The rotating top of a drone's outrunner motor has to carry the propeller and should also cool the windings; it turns at up to 3,840 rpm with 137 N of lift and 5.25 N m. Heights count from the upper bearing's inner ring, on which it rests without touching the fixed parts from 8 mm radius outward: a magnet ring of 92 mm outside and 87 mm bore ends at 5 mm and the magnets that line its bore at 2 mm, the windings reach 5.5 mm between radii 29 and 39, and a 12.03 mm shaft passes through, its 16 mm head bearing down at 10 mm. The propeller's hub sits on top with M3 screws at (±12.5, ±14), air enters from below, and 1,200 are made a year.

Magnets, shaft and hub must all run true to one axis, so the bell is turned from 6061 bar. The shaft is a press fit in a 12 mm bore, and an 86.9 mm spigot centres the magnet ring. Underneath, only a 15 mm boss touches the bearing's inner ring; the next step is 1 mm higher and clears what stands still.

A 48 mm wide core stays 7.5 mm thick, which gives the hub's four M3 threads their depth. Beyond it the underside is cut back to 6.3 mm above the datum, 0.8 mm over the windings.

The same disc is the fan. Fifteen milled channels, 10 mm wide, run outward from a radius of 24.5 mm under a 2 mm top skin. The metal between them forms vanes, 2.3 mm thick at their narrowest. Air leaves through a 3 mm high groove between magnet ring and cap. The cap overhangs this groove and is bevelled, so rain runs off outside it.

The model, in FreeCAD:

```python
"""Bell. The datum for heights, the top of the upper bearing's inner ring, lies at z = 33."""

import FreeCAD as App
import Part
from FreeCAD import Vector

POST_TOP = 33
BEARING_BORE = 12
BELL_D = 92
RING_BORE = 87
BELL_Z = 38
BELL_TOP = 43
FAN_D, FAN_TOP, VENTS, VENT_FROM, VENT_W, BEVEL_W, BEVEL_H = 89.5, 41, 15, 24.5, 10, 6, 0.8  # the bell is a fan, which blows out through the groove under its bevelled cap
BELL_BOSS_D, BELL_BOSS_Z, BELL_WEB_Z, BELL_SPIGOT_BORE = 48, 35.5, 39.3, 83
RETAINER_D = 15
HUB_SCREWS = [(x, y) for x in (-12.5, 12.5) for y in (-14, 14)]


def revolved(corners):
    """A turned shape from its corners (radius, z)."""
    points = [Vector(r, 0, z) for r, z in corners]
    face = Part.Face(Part.makePolygon(points + points[:1]))
    return face.revolve(Vector(0, 0, 0), Vector(0, 0, 1), 360)


BELL_UNDER = [(RETAINER_D / 2, POST_TOP), (RETAINER_D / 2, POST_TOP + 1), (11, POST_TOP + 1), (11, BELL_BOSS_Z), (RING_BORE / 2 - 0.45, BELL_BOSS_Z), (RING_BORE / 2 - 0.05, BELL_BOSS_Z + 0.4),
              (RING_BORE / 2 - 0.05, BELL_Z), (FAN_D / 2, BELL_Z), (FAN_D / 2, FAN_TOP), (BELL_D / 2, FAN_TOP)]
BELL_RIM = [(BELL_D / 2 - BEVEL_W, BELL_TOP), (BELL_D / 2, BELL_TOP - BEVEL_H)]
BELL_MOUTHS = [[(BEARING_BORE / 2 + 0.3, end), (BEARING_BORE / 2, end + 0.3 * way)] for end, way in ((POST_TOP, 1), (BELL_TOP, -1))]

bell = revolved([*BELL_UNDER, *reversed(BELL_RIM), *BELL_MOUTHS[1], *reversed(BELL_MOUTHS[0])])

# room over the windings
base = Vector(0, 0, BELL_WEB_Z - 10)
room = Part.makeCylinder(BELL_SPIGOT_BORE / 2, 10, base).cut(Part.makeCylinder(BELL_BOSS_D / 2, 10, base))
bell = bell.cut(room)

# channels between the vanes
r = VENT_W / 2
start, end = VENT_FROM + r, BELL_D / 2 + 1
sides = Part.makePolygon([Vector(start, -r, FAN_TOP), Vector(end, -r, FAN_TOP), Vector(end, r, FAN_TOP), Vector(start, r, FAN_TOP)])
arc = Part.Arc(Vector(start, r, FAN_TOP), Vector(VENT_FROM, 0, FAN_TOP), Vector(start, -r, FAN_TOP))
channel = Part.Face(Part.Wire([*sides.Edges, arc.toShape()])).extrude(Vector(0, 0, -10))
bell = bell.cut([channel.rotated(Vector(0, 0, 0), Vector(0, 0, 1), i * 360 / VENTS) for i in range(VENTS)])

bell = bell.cut([Part.makeCylinder(1.5, BELL_TOP, Vector(x, y, 0)) for x, y in HUB_SCREWS])  # M3

result = bell.removeSplitter()
Part.show(result)
```
